Near the ground, a level tube ties a drone's left and right legs together, at the front and again at the rear. This part joins tube to leg.

Datum: where the two axes cross; x outboard, z up.

- Leg: 18 mm tube, running down and outboard at 23° from upright. It must not be drilled here.
- Cross tube: 10 mm outside, coming from inboard, with its end at x = -18.6. A 2 mm cross hole, level and square to the tube, lies 8 mm from that end and takes a spring pin.
- Holds about 100 N of pull along the cross tube, when the legs try to spread in a 3 g landing.
- Must stay at its height on the leg under vibration.
- Slides on from the leg's end, and can be undone with hand tools.
- Mud, water and crop chemicals.
- Four to an aircraft, 600 a year.

The leg may not be drilled, so the part has to grip it. I make it a split ring with a socket on its inner side, and one M3 bolt closes both.

The ring is 24 mm long, 23 mm outside and 18.1 mm inside, and leans 23° with the leg. The socket is 14.5 mm outside and 10.2 mm inside, and takes the tube's last 13 mm. A 1.5 mm slit runs from the leg's bore to the socket's mouth. The bolt crosses it at x = -14.5, between leg and tube, so it draws the ring and the jaws tight together.

Friction alone could let the tube creep out as nylon relaxes, so a 2.3 mm hole takes the spring pin. At 100 N the pin presses on the two walls with 100 / (2 x 2 x 2.15) = 12 MPa, which PA12 bears.

Two bores at 67° and a slit would need slides in a mould. Sintering forms them directly, and PA12 flexes enough to clamp without cracking.

CAD program (FreeCAD, mm):

```python
"""Cross clamp. Slit from the leg to its mouth. Its bolt draws the ring tight on the leg and the jaws on the cross tube, which a pin holds as well."""

import FreeCAD as App
import Part
from FreeCAD import Vector
from math import radians, sqrt, tan

ARM_Z = 522
M3_CLEAR = 3.4
SPRING_PIN_AT = 8
SPRING_PIN_CLEAR = 2.3
PLATE_BOTTOM = 49
BULKHEAD_RS = (130, 184)
LEG_D = 18
CROSS_D = 10
SLEEVE_PLAY = 0.2
LEG_LEAN = 23
SLEEVE_D = 24
SPACER_L = 16
SOCKET_T = 4
CUSHION_D = 46
CROSS_Z, CROSS_SUNK, CROSS_SOCKET, CROSS_BOLT_X, CROSS_SEAT = 89, 18, 32, 14.5, 15
CLAMP_SLIT = 1.5
BELLY_Z = ARM_Z - PLATE_BOTTOM
LEG_X = BULKHEAD_RS[1] / sqrt(2)
SOCKET_Z = BELLY_Z - SPACER_L
SKID_Z = CUSHION_D / 2
SKID_X = LEG_X + (SOCKET_Z - SOCKET_T - SKID_Z) * tan(radians(LEG_LEAN))
CROSS_X = SKID_X - (CROSS_Z - SKID_Z) * tan(radians(LEG_LEAN))


def rod(d, start, end):
    way = end - start
    return Part.makeCylinder(d / 2, way.Length, start, way)


LEG_LINE = App.Rotation(Vector(0, 1, 0), 180 - LEG_LEAN).multVec(Vector(0, 0, 1))  # runs down the leg


def cross_hole(d, place):
    """Along y."""
    return rod(d, place + Vector(0, -12, 0), place + Vector(0, 12, 0))


LEG_SEAT_D = LEG_D + SLEEVE_PLAY / 2
CROSS_L = round(2 * (CROSS_X - CROSS_SUNK) - 1)
CROSS_BOLT, CROSS_PIN = Vector(-CROSS_BOLT_X, 0, 0), Vector(CROSS_L / 2 - SPRING_PIN_AT - CROSS_X, 0, 0)

ring = rod(SLEEVE_D - 1, LEG_LINE * -12, LEG_LINE * 12)
socket = rod(CROSS_SEAT - 0.5, Vector(0, 0, 0), Vector(-CROSS_SOCKET, 0, 0))
boss = rod(8, CROSS_BOLT + Vector(0, -CROSS_SEAT / 2, 0), CROSS_BOLT + Vector(0, CROSS_SEAT / 2, 0))
part = ring.fuse(socket).fuse(boss).removeSplitter()

part = part.cut(rod(LEG_SEAT_D, LEG_LINE * -20, LEG_LINE * 20))
part = part.cut(rod(CROSS_D + SLEEVE_PLAY, Vector(-CROSS_SUNK, 0, 0), Vector(-CROSS_SOCKET, 0, 0)))
part = part.cut(cross_hole(M3_CLEAR, CROSS_BOLT))
part = part.cut(cross_hole(SPRING_PIN_CLEAR, CROSS_PIN))
part = part.cut(Part.makeBox(CROSS_SOCKET, CLAMP_SLIT, 40, Vector(-CROSS_SOCKET, -CLAMP_SLIT / 2, -20)))

result = part.removeSplitter()
Part.show(result)
```
